- Carries a driven hub with its sprocket and brake at one end of a tracked chassis's axle.
- Datum: the axle's middle; distances run outward.
- Cast housing: 64 mm bore from 225 to 290 mm, with a 10 mm dowel standing 4 mm into it from one side at 266 mm to clock the tube.
- Two mounting plates with 70.4 mm holes, centred at 322 and 394 mm, and a brake plate with a 66.4 mm hole from 430 to 440 mm, all welded on.
- A seal ring of 52 mm bore from 551 to 566 mm. Hub bearings of 50 mm bore at 566 to 586 and 628 to 648 mm, then a keyed washer, a tab washer and an M48 x 1.5 nut up to 667.5 mm.
- A 32 mm shaft turns inside.
- Track pull 10 kN at 600 mm; 840 N m of drive reaction into the housing.
- 300 a year.

Plates, seal ring and bearings slide on from the outer end, so the tube steps down outward. I turn it from heavy S355 tube, which takes the welds. The 36 mm bore clears the shaft by 2 mm all round.

The body is 70 mm. At 430 mm it drops to 66 mm, and the brake plate lies against that shoulder, so the weld can't set it askew. The track's pull acts 170 mm further out and gives 66 MPa there. A taper from 520 to 540 mm leads down to 60 mm, then come the seats for seal ring and bearings, and the thread.

The inner end is 64.05 mm, pressed 0.05 mm tight in a bore of just 64 mm. At the loosest that H7/r6 allows, 0.011 mm, the press alone holds only about 200 N m, so the tube goes into the warmed housing with retaining compound. The 840 N m of drive reaction then put about 2.2 MPa of shear on the compound, which it carries easily. A keyway open to that end slides over the dowel. It also serves the welding fixture, so the plates sit at the right angle to the housing.

A second keyway, 8 mm wide, runs through the thread and keeps the washers from turning with the bearing.

CAD program (build123d, mm):

```python
"""Axle tube. The welding fixture clocks saddles and back plate from the inner keyway."""

from build123d import *

TIGHT = 0.02
SLIP = 0.04
TUBE_PRESS = 0.05  # an axle tube in the iron housing, H7/r6; with retaining compound it holds the drive's reaction
SLEEVE_PRESS = 0.04  # a seal sleeve on its axle tube
LEAD = 1  # lead-in chamfers
HUB_BEARING = (50, 80, 20, 20, 15.5, 7, 25, 15.6)  # 32010
HUB_SEAL = (60, 80, 8)
MEDIUM = 6
NECK_X = 290
NECK_SEAT = 225
NECK_BORE = 64
PAD_X = 266
TUBE_D, TUBE_STEP_D, TUBE_BORE, TUBE_TAPER, SPINDLE_THREAD, HUB_NUT = 70, 66, 36, (520, 540), 48, (72, 12)
TUBE_KEY, TUBE_KEY_FLOOR = (10, 20), 27.5  # a dowel in the housing runs in the tube's keyway and clocks it
SPINDLE_KEYWAY = (8, 20.5)
TAB_WASHER = (61, 76, 1.5, 7.7)
SEAL_SLEEVE = (52, 15)  # bore and length
BACK_PLATE_X = 430
INNER_CONE = 566
OUTER_CUP = 628
OUTER_CONE = OUTER_CUP + HUB_BEARING[2]
SLEEVE_FROM, HUB_NUT_X = INNER_CONE - SEAL_SLEEVE[1], OUTER_CONE + MEDIUM + TAB_WASHER[2]
TUBE_END = HUB_NUT_X + HUB_NUT[1] + 2.5


def outline(corners):
    """A closed outline through (u, v) corners; a third number rounds that corner."""
    with BuildSketch(mode=Mode.PRIVATE) as sketch:
        Polygon(*[c[:2] for c in corners], align=None)
        for u, v, *radius in corners:
            if radius:
                fillet(sketch.vertices().sort_by_distance((u, v, 0))[0], radius[0])
    return sketch.sketch


def section(corners):
    """Half the section of a round piece, from (radius, z) corners."""
    return Plane.XZ * outline(corners)


def tube_inner_end():
    seat = (NECK_BORE + TUBE_PRESS) / 2
    return [(seat - LEAD, NECK_SEAT + 1), (seat, NECK_SEAT + 4), (seat, NECK_X), (TUBE_D / 2, NECK_X)]


def spindle():
    """From the tube's end inward: thread and relief, bearing seats, the seal sleeve's seat, the back plate's shoulder."""
    thread, seat, sleeve, land, step = SPINDLE_THREAD / 2, (HUB_BEARING[0] - TIGHT) / 2, (SEAL_SLEEVE[0] + SLEEVE_PRESS) / 2, HUB_SEAL[0] / 2, TUBE_STEP_D / 2
    return [(thread - 1.2, TUBE_END), (thread, TUBE_END - 1.2), (thread, OUTER_CONE + 1), (thread - 1.1, OUTER_CONE + 1), (thread - 1.1, OUTER_CONE - 2), (seat - 0.5, OUTER_CONE - 2), (seat, OUTER_CONE - 3),
            (seat, INNER_CONE - 0.5), (sleeve, INNER_CONE - 3), (sleeve, SLEEVE_FROM), (land, SLEEVE_FROM), (land, TUBE_TAPER[1]), (step, TUBE_TAPER[0]), (step, BACK_PLATE_X), (TUBE_D / 2, BACK_PLATE_X)]


KEYWAYS = [(TUBE_KEY[0] + SLIP, TUBE_KEY_FLOOR, NECK_SEAT - 10, PAD_X + 1), (*SPINDLE_KEYWAY, OUTER_CONE, TUBE_END + 10)]  # width, floor, from, to

with BuildPart() as tube:
    revolve(section([(TUBE_BORE / 2, NECK_SEAT + 1), *tube_inner_end(), *reversed(spindle()), (TUBE_BORE / 2, TUBE_END)]), Axis.Z)
    for width, floor, start, end in KEYWAYS:
        with BuildSketch(Plane.YZ.offset(floor)):
            with Locations((0, (start + end) / 2)):
                SlotCenterToCenter(end - start, width, rotation=90)
        extrude(amount=TUBE_D, mode=Mode.SUBTRACT)

result = tube.part
```
